Each arm of a heavy-lift drone folds sideways for its case. This part joins the arm's tube to the hull; 8,000 a year are needed.

Here x runs outward along the arm from the hinge pin, and y runs from the arm's axis toward the pin.
- The pin is 3 mm thick (m6), upright, at y = 14.5. Its fit must hold a folded arm in place.
- The hull's slot is 9.3 mm high and runs from x = -6.5 to 22.5. Its floor, at y = -7, is the open stop. The fold is 133 degrees.
- A 24 mm threaded stub, bored to 13.3 mm at its mouth, ends at x = 22.5. Its collar, 22.5 mm in bore, pulls toward the hull on a face at x = 29.5.
- The carbon tube, 20 x 18 mm, starts at x = 29.5.
- Two 3 mm wires and one of 1.6 mm pass through, 3.3 mm apart, and must survive folding.
- Full thrust is 35 N upward at x = 219.5.
- Salt water and sand.

Thrust stresses the part most where it enters the tube: 35 N x 190 mm = 6.7 N m. The spigot there is 17.9 mm thick with an 11.3 mm bore, which gives 6,650 / 476 = 14 MPa. Glass-filled nylon carries that easily, doesn't corrode, and can be moulded with the wire way inside.

A 9 mm tongue swings in the slot with 0.15 mm free on each side. The 22.2 mm flange fills the space between stub and collar, so the collar clamps it and the pin is spared the bending. Its inner face is a shallow cone that seats in the stub's mouth.

The eye is reamed to 2.97 mm and grips the pin. Round it, the wire channel opens into a horn of 6 mm radius between two cheeks, to bend the wires over no edge. The horn spans 119 degrees, round the tail to x = -4.5, y = 18.5. One of only 52 degrees would end in a sharp edge at x = -5.7, y = 12, over which a full fold would drag the wires through 40 degrees more and chafe their insulation; this one runs on for 67. It stops level with the eye's top, so that it doesn't stick out of the hull's side. Round the tail the cheeks stand 0.2 mm proud of it, and the slot's end, 6.5 mm from the pin, leaves them 0.3 mm.

The spigot reaches 37 mm into the tube and is drilled for two M2 inserts and two rivets. Two slides meet in the flange to form the channel.

CAD program (CadQuery, mm):

```python
"""Knuckle."""

import math
import cadquery as cq

DRAFT, RIB_DRAFT = 1.0, 0.6
BOTH = (1, -1)
INSERT_M2_D = 3
SHOULDER_R = 121
SHOULDER_W = 38.5
HINGE_R = 116.5
HINGE_S = 14.5
HINGE_D = 3
EYE_D, HORN_R = HINGE_D - 0.03, 6  # the pin is tight in its eye and holds a folded arm, about 0.7 N m; the wires bend round the horn
STUB_L = 18
TONGUE_T = 9
SLOT_FLOOR = -7
SLOT_ROOT = 110
FLANGE_D, FLANGE_R = 22.2, SHOULDER_R + STUB_L - 0.12  # the flange's shallow cone seats in the stub's mouth
TUBE_D, TUBE_BORE, TUBE_R = 20, 18, 146
SPIGOT_END, TUBE_SCREW_R = 183, 177
RIVET_D = 2
CHANNEL = (10, 4.4)  # wire channel in the tongue


def round_hinge(r, angle):
    """The point at a radius and an angle about the hinge pin."""
    a = math.radians(angle)
    return (HINGE_R + r * math.cos(a), HINGE_S + r * math.sin(a))


def turned(profile):
    """Revolves a list of (radius, height) about the X axis."""
    return cq.Workplane("XY").polyline([(x, r) for r, x in profile]).close().revolve(360, (0, 0, 0), (1, 0, 0))


def wire_flare(back=SLOT_ROOT - 2):
    """The channel opens round a horn on the pin, between two cheeks: the fold draws 17 to 27 mm of wire round it, and the heel can't pinch it. The horn runs on round the tail, past the place where the wires leave it at full fold."""
    start, half, lean = FLANGE_R - 3, CHANNEL[1] / 2 + 0.07, math.tan(math.radians(RIB_DRAFT))
    horn = round_hinge(HORN_R, 130)  # the tongue's top ends it at 138
    wide = half + (start - back) * lean
    side = (
        cq.Workplane("XY")
        .moveTo(*horn)
        .threePointArc(round_hinge(HORN_R, 193.5), round_hinge(HORN_R, 257))
        .lineTo(start, CHANNEL[0] / 2 - 2)
        .lineTo(start, 0)
        .lineTo(back, 0)
        .lineTo(back, horn[1] + 0.3)
        .close()
        .extrude(TONGUE_T, both=True)
    )
    plan = (
        cq.Workplane("XZ")
        .polyline([(start, -half), (start, half), (back, wide), (back, -wide)])
        .close()
        .extrude(SHOULDER_W, both=True)
    )
    return side.intersect(plan)


def knuckle_moulding():
    """X runs outward along the arm from the middle of the aircraft, so the hinge pin stands at X = 116.5; Y points from the arm's axis to the pin."""
    edge, reach, cheek_r = 10, HINGE_S - SLOT_FLOOR - 0.1, HORN_R + 0.2  # the cheeks pass the slot's end with 0.3 to spare
    rise = math.degrees(math.asin(4 / cheek_r))  # brings the tail level with the eye's top
    open_stop = SLOT_FLOOR - (FLANGE_R - SHOULDER_R) * math.tan(math.radians(0.5)) + 0.03
    tongue = (
        cq.Workplane("XY")
        .moveTo(*round_hinge(reach, 255))
        .threePointArc(round_hinge(reach, 262.5), round_hinge(reach, 270))
        .lineTo(FLANGE_R + 1, open_stop)
        .lineTo(FLANGE_R + 1, edge)
        .lineTo(HINGE_R + 4, edge)
        .lineTo(HINGE_R + 4, HINGE_S)
        .threePointArc(round_hinge(4, 45), round_hinge(4, 90))
        .lineTo(*round_hinge(cheek_r, 180 - rise))
        .threePointArc(round_hinge(cheek_r, 180 - rise / 2), round_hinge(cheek_r, 180))
        .close()
        .extrude(TONGUE_T / 2, both=True, taper=DRAFT)
    )
    spigot = TUBE_BORE / 2 - 0.04
    tube_end = turned([(0, FLANGE_R), (FLANGE_D / 2, FLANGE_R + 0.25), (FLANGE_D / 2, TUBE_R), (spigot, TUBE_R), (spigot - 0.33, SPIGOT_END - 0.6), (spigot - 0.9, SPIGOT_END), (0, SPIGOT_END)])
    bore = turned([(0, FLANGE_R + 2.5), (5.6, FLANGE_R + 2.5), (6, SPIGOT_END), (0, SPIGOT_END)])
    channel = (
        cq.Workplane(cq.Plane(origin=(FLANGE_R + 2.5, 0, 0), xDir=(0, 1, 0), normal=(-1, 0, 0)))
        .placeSketch(cq.Sketch().rect(*CHANNEL).vertices().fillet(1.8))
        .extrude(FLANGE_R + 2.5 - SLOT_ROOT, taper=-RIB_DRAFT)
    )
    return tongue.union(tube_end).cut(bore).cut(channel).cut(wire_flare())


knuckle = knuckle_moulding()

# the pin's eye, countersunk on both faces
for s in BOTH:
    face = cq.Plane(origin=(HINGE_R, HINGE_S, s * TONGUE_T / 2), xDir=(1, 0, 0), normal=(0, 0, s))
    knuckle = knuckle.copyWorkplane(cq.Workplane(face)).pushPoints([(0, 0)]).cskHole(EYE_D, HINGE_D + 0.7, 90)

# tube screws across Y, rivets across Z, through both walls of the spigot
tube_screws = cq.Workplane("XZ", origin=(TUBE_SCREW_R, 0, 0)).circle(INSERT_M2_D / 2).extrude(TUBE_D / 2, both=True)
rivets = cq.Workplane("XY", origin=(TUBE_SCREW_R, 0, 0)).circle(RIVET_D / 2).extrude(TUBE_D / 2, both=True)

result = knuckle.cut(tube_screws).cut(rivets)
```
